Each bottom corner of a 190 kg cabinet needs a piece that takes one levelling foot and one castor. Take the foot's M16 stem as the origin, x outward to the side and y toward the cabinet's middle.

The castor's top plate is 60 x 60 with four 6.6 holes on a 48 square, centred at x 11, y 102. The cabinet's outer edges lie at x 61 and y -58. Above is a 1.5 mm floor pan, with a 20 mm hole for the stem to rise through. The frame tubes on it have their inner edges at x 19.5 and y -16.5, so the stem stands clear of both. On an uneven floor two feet may carry everything, about 1 kN each. Left and right corners are mirror images. Yearly need: 480.

The floor pan is far too thin for 1 kN beside the frame, so the plate must carry the load back under the tubes. I cut it from 10 mm S235 by laser, 96 x 195 with 5 mm corners, and weld it below the pan. It ends 2 mm inside the cabinet's edges.

If the front tube alone held it, 1 kN at 16.5 mm would bend a section 96 wide and 10 thick: 16,500 / 1,600 = 10 MPa.

The thickness also gives thread. The M16 stem screws straight into the plate, and four M6 threads take the castor. All five go right through, so the plate can be turned over for the mirror-image corners and one piece serves all four. The threads are drilled and tapped after cutting.

CAD program (build123d, mm):

```python
"""Foot plate. Origin on the foot's stem; turned over, it serves the other side."""

from build123d import *

DOWN = (Align.CENTER, Align.CENTER, Align.MAX)
CUT = Mode.SUBTRACT
PZ = (0, 0, 1)
SIDES = (-1, 1)


def corners(width, height, x=0, y=0):
    return [(x + i * width / 2, y + j * height / 2) for i in SIDES for j in SIDES]


def facing(way, points):
    """Seats for holes and their screws: at each point, with z out of the work along way."""
    return [Location(Plane(point, z_dir=way)) for point in points]


def on_top(z, points):
    return facing(PZ, [(x, y, z) for x, y in points])


WIDTH = 900
FOOT_X, FOOT_Y = 389, 58
FOOT_PLATE_W, FOOT_PLATE_L, FOOT_PLATE_T = 96, 195, 10
FOOT_PLATE_X = WIDTH / 2 - 2 - FOOT_PLATE_W / 2
CASTOR_Y = 160
CASTOR_HOLES = corners(48, 48)


def both(half, middle=0):
    return middle - half, middle + half


def pad(width, length, radius, z0, z1, at=((0, 0),), mode=Mode.ADD):
    with BuildSketch(Plane.XY.offset(z0)) as section:
        with Locations(*at):
            RectangleRounded(width, length, radius)
    extrude(section.sketch, amount=z1 - z0, dir=PZ, mode=mode)


def drill(seats, d, depth):
    with Locations(*seats):
        Cylinder(d / 2, depth, align=DOWN, mode=CUT)


def shifted(points, x, y):
    return [(a + x, b + y) for a, b in points]


middle = FOOT_PLATE_X - FOOT_X
with BuildPart() as plate:
    pad(FOOT_PLATE_W, FOOT_PLATE_L, 5, *both(FOOT_PLATE_T / 2), at=[(middle, 2 - FOOT_Y + FOOT_PLATE_L / 2)])
    drill(on_top(FOOT_PLATE_T / 2, [(0, 0)]), 16, FOOT_PLATE_T)
    drill(on_top(FOOT_PLATE_T / 2, shifted(CASTOR_HOLES, middle, CASTOR_Y - FOOT_Y)), 6, FOOT_PLATE_T)

result = plate.part
```
